- Rests a 48 kg switch box on an M12 support rod, so that the clamps on the busway needn't carry weight by friction.
- Datum: the box's flat steel underside, with x from the cover's left edge and y back from the cover's face.
- The rod runs front to back at x 284, 27 mm below the underside, and bears just behind y 160. It may carry nuts and 24 mm washers on both sides of the bearing.
- A 7 mm rivet head stands on the underside at x 295, y 145. Behind y 160 the underside is free for 140 mm.
- Load: 471 N of weight plus a 250 N downward pull by hookstick, 721 N in all.
- Indoor use. One to a box, 400 a year.

721 N has to pass from a thin box floor to a 12 mm rod. An angle of 3 mm S355 does it: laser cut, bent once, welded to the underside and powder coated with it.

The foot is 32 mm wide and 40 mm long, which spreads the load over the floor. It points backward, since a foot turned forward would land on the rivet head.

The upright has a 13 mm hole, 0.5 mm clear all round the rod. Pressure on the hole's edge is 721 / (12 × 3) = 20 MPa. Bending is harder on the steel: the upright's middle stands 4.5 mm in front of the foot's flat, which makes 721 × 4.5 / (32 × 3² / 6) = 68 MPa at the bend. S355 yields at 355 MPa, so 3 mm is ample. The end is rounded to 16 mm about the hole and leaves 9.5 mm of steel round it.

From the rod's axis to the foot is 24 mm, so a 24 mm washer clears the foot by 12 mm and seats on the flat below the bend.

CAD program (CadQuery, mm):

```python
"""Hanger tab. Its origin lies on the box's underside at the brief's x 284, y 160; x right, y back, z up."""

import cadquery as cq

PLATE = 3
TAB_W = 32
TAB_DROP = 27

# Section of bent sheet; the inner radius is the sheet thickness
p = (
    cq.Workplane("YZ")
    .polyline([
        (40, 0),
        (0, 0),
        (0, -TAB_DROP),
        (PLATE, -TAB_DROP),
        (PLATE, -PLATE),
        (40, -PLATE),
    ])
    .close()
    .extrude(TAB_W / 2, both=True)
)
p = p.edges(cq.selectors.NearestToPointSelector((0, PLATE, -PLATE))).fillet(PLATE)
p = p.edges(cq.selectors.NearestToPointSelector((0, 0, 0))).fillet(2 * PLATE)

tab = cq.Workplane("XZ").center(0, -TAB_DROP)
p = p.union(tab.circle(TAB_W / 2).extrude(-PLATE))
p = p.cut(tab.circle(13 / 2).extrude(-PLATE))  # for the M12 support rod, which runs along y

result = p
```
